- Four of these pins sit in the plug under each unit of a stacked battery. They carry a data pair and an interlock loop, 20 mA at most.
- The interlock tells the switchgear to drop out before the power contacts part. These pins must therefore close last and open first, at least 2 mm apart from the power pins.
- Depths count downward from the plug housing's back face. The housing has a press bore 4 mm across and 6 mm deep, then a 2.2 mm hole that ends at 7.5 mm.
- The socket's fingers grip a 2 mm pin at 16.7 mm, and its bottom lies at 22.2 mm. Keep 2 mm free there.
- The power contacts part after 6.3 mm of lift.
- Roof and floor may bow by 1 mm together.
- Above the back face comes a soldered 0.35 mm² wire, in a lock with a slit 2.7 mm wide.
- Sliding force is about 2 N, an estimate. Surroundings: -10 to 50 °C. Yearly need: 1,200,000.

The tip ends 20 mm below the back face, 3.3 mm past the socket's fingers. On lifting, the interlock opens after 3.3 mm and the power contacts after 6.3 mm, which gives the switchgear 3 mm of travel to act in. With 1 mm of bow, 2.3 mm of overlap remains. The socket's bottom is 2.2 mm away.

The currents are tiny, so brass conducts well enough, and 0.4 µm of gold over 2 µm of nickel keeps tarnish from blocking the signal. Without the nickel, zinc and copper would creep through the gold. Cold forming from 3.5 mm wire suits 1.2 million a year: the shank is reduced to 2 mm and the collar upset to 4.03 mm.

That collar is a light press fit in the 4 mm bore. Its front shoulder holds the pin when the units part, and the lock holds it when they mate. The tip has a 0.5 mm radius to find the socket. Behind the collar, a 2.4 mm barrel with a cup 1.2 mm across and 3.5 mm deep takes the wire and passes the lock's slit.

The part in build123d (millimetres):

```python
"""Signal pin, tip down. The plug housing's back face lies at z = 37.5 (PLUG_TOP), the tip at z = 17.5."""

from build123d import *

MOULD_WALL = 2.5
CUP_H = 35
SEAT_L = 6
SEAT_TIGHT = 0.03
SIGNAL = dict(pin=2, collar=4, boss=7.4, barrel=2.4, wire=1.2, cup=3.5, tail=7,  # for 0.35 mm2
              bore=3.2, deep=10.5, tube=4.2, seat=5.6, tower=9, lip=2,
              strip=0.15, fingers=6, finger=0.7, ring=1.5, slope=3.5, press=0.15)
SIGNAL_TIP = 17.5
PLUG_TOP = CUP_H + MOULD_WALL
ORIGIN = [(0, 0)]


def outline(points):
    """A polygon; a third number rounds that corner."""
    with BuildSketch() as sketch:
        Polygon(*[p[:2] for p in points], align=None)
        for x, y, r in (p for p in points if len(p) == 3):
            fillet(sketch.vertices().sort_by_distance((x, y, 0))[0], r)
    return sketch.sketch


def turned(sketch, at=ORIGIN, mode=Mode.ADD):
    """Revolves a half section (radius, height) about an upright axis at each place."""
    solid = revolve(Plane.XZ * sketch, Axis.Z, mode=Mode.PRIVATE)
    with Locations(*at):
        add(solid, mode=mode)


def contact_tail(size, collar, root, way):
    """Half section of a solder cup and of the knurled collar that is pressed into the moulding; the cup points the way."""
    barrel, wire, seat = size["barrel"] / 2, size["wire"] / 2, (collar + SEAT_TIGHT) / 2
    end, floor = size["tail"], size["tail"] - size["cup"]
    section = [(0, floor), (wire, floor), (wire, end), (barrel, end), (barrel, 0), (seat, 0), (seat, 0.4 - SEAT_L), (seat - 0.1, -SEAT_L)]
    return [(r, root + way * z) for r, z in section]


def pin_section(size, tip):
    pin = size["pin"] / 2
    return [*contact_tail(size, size["collar"], PLUG_TOP, 1), (pin, PLUG_TOP - SEAT_L), (pin, tip, pin / 2), (0, tip)]


section = pin_section(SIGNAL, SIGNAL_TIP)

with BuildPart() as piece:
    turned(outline(section))

result = piece.part
```
